We need the top plate of a six-rotor craft's frame, 100 a year. It ties six arms together from above and carries the electronics. Datum: the craft's centre, +x to the craft's left, the nose toward -y, +z up.

- Arms every 60° from 0°. Each offers four M2.5 threads, at radius 102 mm (11 mm either side of its axis) and 83 mm (8 mm either side). The arm tops are 31 mm wide, and a raised rim starts at radius 110.3.
- Electronics stack: M3 at x ±34, y ±46.
- A hoop: M3 threads needed at x ±51.25, y -25 and -47, with screws driven from above.
- Four leg posts with 8 mm pins, 1.5 mm high with a 0.4 mm chamfer, at radius 67 mm and 30°, 120°, 210° and 300°.

Each arm pulls or pushes with 52 N in the plate's plane; a hard landing puts 360 N inward on a pin. Leads must pass through the plate. Dry outdoor use.

The loads lie mostly in the plane, so a thin flat sheet will do. I choose 1.6 mm glass-epoxy, drilled and routed by a circuit-board maker: it insulates, and 100 a year need no tooling.

The pins are 1.5 mm high, so they stay just below the top face. Their holes are 8.3 mm, which leaves 0.15 mm all round for assembly. A pin pushing at 360 N bears on about 8 × 1.1 mm, or 41 MPa.

Six lobes, 31 mm wide, end at radius 110, just inside the arms' rims. Between them the edge curves in to radius 76, which still leaves 4.8 mm outside the two pin holes that lie there. The pins push inward, where at least 4.6 mm of sheet separates them from the next hole.

Six windows between radius 32 and 51 and eight slots of 16 × 4 mm let leads through. The hoop's four holes are 4.2 mm, for broaching nuts pressed in from below, since nobody can hold a loose nut there once the frame is closed.

The part in CadQuery (millimetres):

```python
"""Upper plate."""

import math
import cadquery as cq

SIDES = (1, -1)
ARM_AZIMUTHS = (0, 60, 120, 180, 240, 300)  # the arm at 120 degrees stands behind the stack
LEG_AZIMUTHS = (30, 120, 210, 300)
UPPER_T = 1.6
BOARD_M3, BOARD_M25 = 3.2, 2.7  # screw holes in circuit boards
PRESS_NUT_HOLE = 4.2
POST_R = 102
ROOT_HALF = 15.5
POST_HOLES = [(0, s * 11) for s in SIDES]
INNER_HOLES = [(-19, s * 8) for s in SIDES]
TOP_HOLES = POST_HOLES + INNER_HOLES
LEG_R = 74
BRACE_X = -7
BRACE_PIN_HOLE = 8.3
LOBE_R, LOBE_SIDE = 110, 96
UPPER_VALLEY = 76
VALLEY_AZIMUTHS = [a + 30 for a in ARM_AZIMUTHS]
WINDOW_FROM, WINDOW_TO, WINDOW_HALF = 32, 51, 20
TOP_SLOT, TOP_SLOTS = (16, 4), [(s * 15, t * y) for s in SIDES for t in SIDES for y in (10, 20)]
STACK_HOLES = [(s * 34, t * 46) for s in SIDES for t in SIDES]
HOOP_Y = -36
HOOP_FOOT = 46
HOOP_TAB, HOOP_SCREW_Y = (10.5, 32), 11  # each foot is a tee, whose screws stand beside the strip and are driven from above
HOOP_SCREW_X = HOOP_FOOT + HOOP_TAB[0] / 2


def polar(r, azimuth):
    return r * math.cos(math.radians(azimuth)), r * math.sin(math.radians(azimuth))


def turned(point, azimuth):
    """A point of a limb's frame, seen from the craft's."""
    x, y = polar(point[0], azimuth)
    u, v = polar(point[1], azimuth + 90)
    return x + u, y + v


def radius_at(edge):
    return math.hypot(edge.Center().x, edge.Center().y)


def plate_blank(valley):
    outline = cq.Workplane("XY").moveTo(*turned((LOBE_SIDE, -ROOT_HALF), ARM_AZIMUTHS[0]))
    for a in ARM_AZIMUTHS:
        for p in ((LOBE_R, -ROOT_HALF), (LOBE_R, ROOT_HALF), (LOBE_SIDE, ROOT_HALF)):
            outline = outline.lineTo(*turned(p, a))
        outline = outline.threePointArc(polar(valley, a + 30), turned((LOBE_SIDE, -ROOT_HALF), a + 60))
    blank = outline.close().extrude(UPPER_T)
    blank = blank.edges("|Z").filter(lambda e: radius_at(e) > LOBE_R).fillet(2.5)
    root = math.hypot(LOBE_SIDE, ROOT_HALF)
    return blank.edges("|Z").filter(lambda e: abs(radius_at(e) - root) < 0.01).fillet(10)


def on_arms(points):
    return [turned((POST_R + x, y), a) for a in ARM_AZIMUTHS for x, y in points]


HOOP_SCREWS = [(s * HOOP_SCREW_X, HOOP_Y + t * HOOP_SCREW_Y) for s in SIDES for t in SIDES]

window = (
    cq.Workplane("XY")
    .moveTo(WINDOW_TO, -WINDOW_HALF)
    .lineTo(WINDOW_TO, WINDOW_HALF)
    .threePointArc((WINDOW_FROM, 0), (WINDOW_TO, -WINDOW_HALF))
    .close()
    .extrude(UPPER_T)
    .edges("|Z")
    .fillet(4)
)

plate = plate_blank(UPPER_VALLEY)
for a in VALLEY_AZIMUTHS:
    plate = plate.cut(window.rotate((0, 0, 0), (0, 0, 1), a))

plate = (
    plate.faces(">Z")
    .workplane(origin=(0, 0, 0))
    .pushPoints(TOP_SLOTS)
    .slot2D(*TOP_SLOT)
    .cutThruAll()
)

for places, d in (
    ([polar(LEG_R + BRACE_X, a) for a in LEG_AZIMUTHS], BRACE_PIN_HOLE),
    (on_arms(TOP_HOLES), BOARD_M25),
    (STACK_HOLES, BOARD_M3),
    (HOOP_SCREWS, PRESS_NUT_HOLE),
):
    plate = plate.faces(">Z").workplane(origin=(0, 0, 0)).pushPoints(places).hole(d)

result = plate
```
